Design the wall between the chamber and the compressor bay of a refrigerated centrifuge; it also carries the lid's hinge. The datum is the bench below the rotor axis, with x right, y back and z up.

The base plate's top is at z = 27, with M4 threads at y = 175, x = -90, 0, 72 and at y = 135, x = ±102.5. The hinge rod is 8 mm, at y = 142, z = 240. On each side an M4 stop screw sits at y = 131.5, z = 240, and a 3 mm spring end at y = 135.1, z = 224.3. The hinge supports rise through deck slots of 5.5 x 31 mm centred on x = ±117, y = 137.

Two lagged pipes, 18 mm across, cross above at x = ±45, z = 203. Wiring needs two 22 mm grommets at x = 52 and 85, z = 85. Fan air must pass low down on the left. A 50 N push on the open lid acts 328 mm above the hinge. Yearly need: 4,000.

The push puts 50 x 0.328 = 16.4 Nm on the hinge, and the wall is already close by. I therefore make wall and hinge ears one channel of 3 mm galvanised steel, laser-cut and bent.

The cheeks lie in the push's plane, where they are stiff. Above the web each is 24.5 mm wide, with a section modulus of 3 x 24.5² / 6 = 300 mm³. At the web's top the moment is 50 x 0.376 = 18.8 Nm, and half of it gives about 31 MPa.

At the base the moment grows to 50 x 0.541 = 27 Nm. A rear foot alone would have to resist that by bending, so each cheek has its own foot, 40 mm in front of the rear screws.

The web stops at z = 192, 2 mm below the lagged pipes. Only the ears continue, and they pass the deck slots with about 3 mm to spare at each end. Six upright slots of 48 x 14 mm let the fan's air through.

The model, in build123d:

```python
"""Bulkhead."""

from math import cos, radians, sin
from build123d import *

HINGE = Vector(0, 142, 240)
RAIL_T = 1.5
FLANGE_Y = 122
ROD_D = 8
STOP_R = 10.5
EAR_X = 118.5
WIRE, COIL_R, COIL_PITCH, COILS, SPRING_LEGS = 3, 6.25, 3.05, 25, (16, 30)  # close-wound
COIL_IN = -45
COIL_OUT = 15
COIL_START, COIL_TURNS = 6, COILS + (COIL_OUT - COIL_IN) / 360  # from the ear inward
PLATE = 3
BASE = 27
BULKHEAD_Y = 159
BULKHEAD_TOP = 192
BULKHEAD_SCREWS = [(x, BULKHEAD_Y + 16) for x in (-90, 0, 72)]
CHEEK_W, CHEEK_SCREWS = 34, [(s * (EAR_X - 16), BULKHEAD_Y - 24) for s in (-1, 1)]  # the cheeks stay the hinge against a push on the open lid
GROMMETS = [(52, 85), (85, 85)]  # x and z in the bulkhead
CUT, KEEP = Mode.SUBTRACT, Mode.INTERSECT
X, Y, Z = Vector(1, 0, 0), Vector(0, 1, 0), Vector(0, 0, 1)


def outline(points):
    """A closed sketch through (x, y) or (x, y, corner radius)."""
    with BuildSketch() as sketch:
        Polygon(*[p[:2] for p in points], align=None)
        for x, y, radius in (p for p in points if len(p) == 3):
            fillet(sketch.vertices().sort_by_distance((x, y, 0))[0], radius)
    return sketch.face()


def both_sides(half):
    return half + [(-p[0], *p[1:]) for p in half[::-1] if p[0]]


def prism(plane, points, length, mode=Mode.ADD):
    extrude(plane * outline(points), length, dir=plane.z_dir, mode=mode)


def rods(places, d, length, mode=Mode.ADD, along=Z, end_d=None):
    """Cylinders, or cones that end at end_d."""
    planes = [Plane(Vector(p), z_dir=along) for p in places]
    add([Solid.make_cone(d / 2, end_d / 2, length, p) if end_d else Solid.make_cylinder(d / 2, length, p) for p in planes], mode=mode)


def level(points, z):
    return [(x, y, z) for x, y in points]


def angle_section(u, v, leg_u, leg_v, t):
    """A bent angle with its outer corner at (u, v), signed legs and an inside radius of t."""
    a, b = u + t * leg_u / abs(leg_u), v + t * leg_v / abs(leg_v)
    return [(u, v, 2 * t), (u + leg_u, v), (u + leg_u, b), (a, b, t), (a, v + leg_v), (u, v + leg_v)]


def channel_section(half, y, leg):
    inner = y + PLATE * leg / abs(leg)
    return both_sides([(half, y, 2 * PLATE), (half, y + leg), (half - PLATE, y + leg), (half - PLATE, inner, PLATE)])


def spring_seats(side):
    """Where a spring's two ends cross the ear and the lid plate's flange, with the lid open."""
    leg = (HINGE.Y - FLANGE_Y + RAIL_T / 2 - COIL_R * sin(radians(COIL_OUT))) / cos(radians(COIL_OUT))
    ends = (EAR_X - 1, -SPRING_LEGS[0], COIL_IN), (EAR_X - PLATE - COIL_START - COIL_PITCH * COIL_TURNS, leg, COIL_OUT)
    return [HINGE + Vector(side * x, COIL_R, length).rotate(Axis.X, angle) for x, length, angle in ends]


y, z, front = HINGE.Y, HINGE.Z, BULKHEAD_Y - CHEEK_W
with BuildPart() as frame:
    prism(Plane.XY.offset(BASE + 3 * PLATE), channel_section(EAR_X, BULKHEAD_Y, -CHEEK_W), z)
    prism(Plane.YZ.offset(-EAR_X), [(front, BASE), (170, BASE), (170, BULKHEAD_TOP), (y + 7.5, BULKHEAD_TOP), (y + 7.5, z + 7.5, 7.5), (front, z + 7.5, 5)], 2 * EAR_X, KEEP)
    prism(Plane.YZ.offset(2 * PLATE - EAR_X), angle_section(BULKHEAD_Y - PLATE, BASE, 27, 100, PLATE), 2 * EAR_X - 4 * PLATE)
    for s in (-1, 1):
        prism(Plane.XZ.offset(2 * PLATE - BULKHEAD_Y), angle_section(s * EAR_X, BASE, -s * 24, 30, PLATE), CHEEK_W - 2 * PLATE)
    for d, (_, u, v) in ((ROD_D + 0.2, Vector()), (4.1, Y * -STOP_R), (WIRE + 0.2, spring_seats(1)[0] - HINGE)):
        rods([(-EAR_X, y + u, z + v)], d, 2 * EAR_X, CUT, X)
    rods([(x, BULKHEAD_Y, h) for x, h in GROMMETS], 22, PLATE, CUT, -Y)
    rods(level(BULKHEAD_SCREWS + CHEEK_SCREWS, BASE), 4.5, PLATE, CUT)
    with BuildSketch(Plane.XZ.offset(-BULKHEAD_Y)), Locations((-35, 70)), GridLocations(22, 0, 6, 1):  # the fan's air for the drive
        SlotOverall(48, 14, rotation=90)
    extrude(amount=PLATE, mode=CUT)

result = frame.part
```
